The player pushes, pulls and lifts a folding golf trolley by this handle, with up to 100 N and sometimes with one hand at one side. Its hinge axis lies 691 mm above the ground and locks every 12.9° from level; the two sockets stand square to that axis, 185 mm either side of the middle, bored to 21.9 mm from 26 to 68 mm off the axis, with 5 mm fasteners through them parallel to the axis at 38 and 57 mm. A foam grip 31 mm across goes over the far end, which must be settable across 800 to 950 mm above the ground and, hanging straight down, must clear a lid about 410 mm below the axis; 2,500 a year, used in rain.

The lid sets the length. With the far end 382 mm from the hinge axis, the grip hangs to 398 mm and clears the lid by about 12 mm. Raised, the grip then stands at 776, 857, 929 or 990 mm, which spans the range in steps.

One 22 mm tube makes the whole loop. It runs straight out of the sockets, turns inward at 92 mm, and narrows from 370 to 220 mm between centre lines at the top. All four bends have a 62 mm radius, which leaves 124 mm of straight bar for the hands.

A 2 mm wall is enough. If one leg takes the full 100 N, it sees 31 N m at the socket's mouth, or 54 MPa, well within 6063-T6. The tube is bent soft and then aged. Two 5.1 mm cross holes in each end match the sockets' fasteners.

The model, in FreeCAD:

```python
"""Handle tube."""

import math
import FreeCAD as App
import Part
from FreeCAD import Vector

X = Vector(1, 0, 0)
Y = Vector(0, 1, 0)
SIDES = (-1, 1)  # left, right
TUBE_D = 22
LIGHT_WALL = 2
HEAD_X = 165
OUTER_SOCKET = 20
HANDLE_X = HEAD_X + OUTER_SOCKET
SOCKET_SCREWS = (38, 57)
SOCKET_FLOOR = 26
SLEEVE_D = 5
HANDLE_KINK = 92
HANDLE_L = 382
HANDLE_TOP_X = 110
HANDLE_BEND = 62


def centre_line(corners, radius):
    """Straights from corner to corner, joined by bends of one radius."""
    edges, last = [], corners[0]
    for before, corner, after in zip(corners, corners[1:], corners[2:]):
        way_in, way_out = (corner - before).normalize(), (after - corner).normalize()
        half = way_in.getAngle(way_out) / 2
        setback = radius * math.tan(half)
        start, end = corner - way_in * setback, corner + way_out * setback
        middle = corner + (way_out - way_in).normalize() * (radius / math.cos(half) - radius)
        edges += [Part.LineSegment(last, start).toShape(), Part.Arc(start, middle, end).toShape()]
        last = end
    return Part.Wire([*edges, Part.LineSegment(last, corners[-1]).toShape()])


def rod(corners, radius, d):
    section = Part.Wire([Part.Circle(corners[0], corners[1] - corners[0], d / 2).toShape()])
    return centre_line(corners, radius).makePipeShell([section], True, False)


def tube(corners, radius, d, wall):
    return rod(corners, radius, d).cut(rod(corners, radius, d - 2 * wall))


def socket_screws(root, way, out):
    """Where the two sleeve nuts of a hinge socket pass through its tube."""
    return [
        Part.makeCylinder((SLEEVE_D + 0.1) / 2, TUBE_D + 6, root + way * r + out * (TUBE_D / 2 + 3), out * -1)
        for r in SOCKET_SCREWS
    ]


def sided(point, side):
    return Vector(side * point.x, point.y, point.z)


HANDLE_HALF = [Vector(HANDLE_X, SOCKET_FLOOR, 0), Vector(HANDLE_X, HANDLE_KINK, 0), Vector(HANDLE_TOP_X, HANDLE_L, 0)]
HANDLE_PATH = [*HANDLE_HALF, *(sided(p, -1) for p in HANDLE_HALF[::-1])]
HANDLE_HOLES = [hole for s in SIDES for hole in socket_screws(X * (s * HANDLE_X), Y, X * s)]

handle = tube(HANDLE_PATH, HANDLE_BEND, TUBE_D, LIGHT_WALL)
for hole in HANDLE_HOLES:
    handle = handle.cut(hole)

result = handle
Part.show(result)
```
